Soft-backed cloth, 3 mm thick, has to be pressed flat and later pushed off a gripper. A sprung rod does the pushing; you design what touches the cloth.

The rod points up and ends in a 12 mm shoulder with an M6 stud, 7.5 mm long. Flats on the shoulder, 10 mm apart, take a spanner. The spring stands round the shoulder, 15.5 mm across its coils, and pushes straight up on the underside of your part. Your part must sit firmly on that shoulder, come off for replacement with simple tools, and leave nothing on the cloth side for threads to catch on. The spring pushes with up to 35 N, and I don't want more than 0.03 MPa on the cloth. The cloth slides a little over the edge as the robot moves off. There is free space for 60 mm across and 15 mm of height. Please plan for 48 a year.

The pressure limit sets the size: 35 N at 0.03 MPa needs 1170 mm², or 39 mm across. I make the disc 48 mm. After its 1 mm edge chamfers the flat is 46 mm across, and the cloth sees 35/1662 = 0.021 MPa. The chamfer also keeps the rim from catching as the cloth slides.

It is 12 mm thick because the thread is blind. The M6 has 8.8 mm of full thread, so the 7.5 mm stud can't reach its end before the pad meets the shoulder. The tapping hole goes 10.4 mm deep with a flat bottom, and 1.6 mm of metal closes the cloth face. Finish it with a 5 mm end mill and a bottoming tap: an ordinary drill's point would go 1.5 mm deeper and leave only 0.1 mm.

Two 4 mm holes in the underside, 16 mm either side of the centre and 5 mm deep, take a pin spanner while another holds the rod's flats. They too stop short of the cloth face. They begin 14 mm from the centre, well clear of the spring, which seats on the flat underside out to 7.75 mm. Push the spring down by hand to reach the flats.

At 48 a year it is turned from 6061-T6 bar, then drilled for the spanner and anodised.

The part in build123d (millimetres):

```python
"""Pusher pad."""

from build123d import *

G18 = 9.73  # pipe thread G1/8, ISO 228
PITCH = {3: 0.5, 4: 0.7, 5: 0.8, 6: 1.0, 8: 1.25, G18: 0.907, 12: 1.5, 16: 1.0}
TAP_DRILL = {3: 2.5, 4: 3.3, 5: 4.2, 6: 5.0, 8: 6.8, G18: 8.8, 12: 10.5, 16: 15.0}
PAD_D, PAD_T, PAD_EDGE, PAD_THREAD, PAD_DRILLED = 48, 12, 1, 8.8, 10.4
PAD_PIN_HOLE = 4
PAD_PIN_AT = 16
PAD_PIN_DEPTH = 5
Z = Vector(0, 0, 1)
ON_BASE = (Align.CENTER, Align.CENTER, Align.MIN)


def hole(at, way, d, depth):
    with Locations(Plane(at, z_dir=way)):
        Cylinder(d / 2, depth, align=ON_BASE, mode=Mode.SUBTRACT)


def tapped(at, way, size, depth, drilled=None):
    hole(at, way, size, depth)
    hole(at, way, TAP_DRILL[size], drilled or depth + 3 * PITCH[size])


with BuildPart() as part:
    Cylinder(PAD_D / 2, PAD_T, align=ON_BASE)
    chamfer(part.edges().filter_by(GeomType.CIRCLE), PAD_EDGE)
    tapped((0, 0, 0), Z, 6, PAD_THREAD, PAD_DRILLED)
    for x in (-PAD_PIN_AT, PAD_PIN_AT):
        hole((x, 0, 0), Z, PAD_PIN_HOLE, PAD_PIN_DEPTH)

result = part.part
```
